Each end of a sliding table carries a plastic cap, a rubber scraper and two loose hardened pins that strike the end stops. One part has to keep them all in place.
- Datum: table centreline and machine base. Table 43 mm wide, top at 56.
- The cap's outer face is flat. The pins lie 8 mm either side at height 47.5. Each has an 8.2 mm body ending level with that face and a 7 mm nose 3 mm long.
- The noses must stand proud and take the whole blow, up to 667 N on average.
- M3 holes in the table, 18 mm either side at height 47.5.
- The scraper's root lies against this part up to height 42.2; its lip must pass out below 41.
- Tooling bolted on top may overhang, so stay under 56.
- Dusty air. 4,000 a year.

This is a flat retaining plate and the blow goes past it, so plain DC01 sheet is strong enough. It is laser cut and nickel plated against rust.

Thickness comes from the pins: 2.5 mm leaves 0.5 mm of each 3 mm nose standing out, so the stops meet hardened steel and not the sheet. The nose holes are 7.3 mm. That lets the pins move freely but catches their 8.2 mm bodies by 0.45 mm all round.

The plate is 43 mm wide like the table. Its lower edge is at 41, which leaves 1.2 mm to clamp the scraper's root and lets the lip out below. Its upper edge is at 55.8, just under the table's top. Two 3.4 mm holes take the M3 screws, and the corners are rounded 1 mm.

The model, in FreeCAD:

```python
"""Stopper."""

import FreeCAD as App
import Part
from FreeCAD import Vector

M3_CLEAR = 3.4
TABLE_WIDTH = 43
TABLE_TOP_Z = 56
STOPPER_THICKNESS, STOPPER_BOTTOM_Z, STOPPER_INSET, SHEET_RADIUS = 2.5, 41, 0.2, 1
END_SCREW_Y = 18
STRIKE_Y = 8
STRIKE_Z = 47.5
STRIKE_D = 7
STRIKE_PLAY = 0.3
SIDES = (-1, 1)


def stopper_blank():
    height = TABLE_TOP_Z - STOPPER_INSET - STOPPER_BOTTOM_Z
    blank = Part.makeBox(STOPPER_THICKNESS, TABLE_WIDTH, height,
                         Vector(0, -TABLE_WIDTH / 2, STOPPER_BOTTOM_Z))
    corners = [e for e in blank.Edges
               if abs(e.BoundBox.XLength - STOPPER_THICKNESS) < 0.01]
    blank = blank.makeFillet(SHEET_RADIUS, corners)
    for y, d in ((STRIKE_Y, STRIKE_D + STRIKE_PLAY), (END_SCREW_Y, M3_CLEAR)):
        for s in SIDES:
            blank = blank.cut(Part.makeCylinder(d / 2, STOPPER_THICKNESS + 2,
                                                Vector(-1, s * y, STRIKE_Z), Vector(1, 0, 0)))
    return blank


stopper = stopper_blank()

result = stopper
Part.show(result)
```
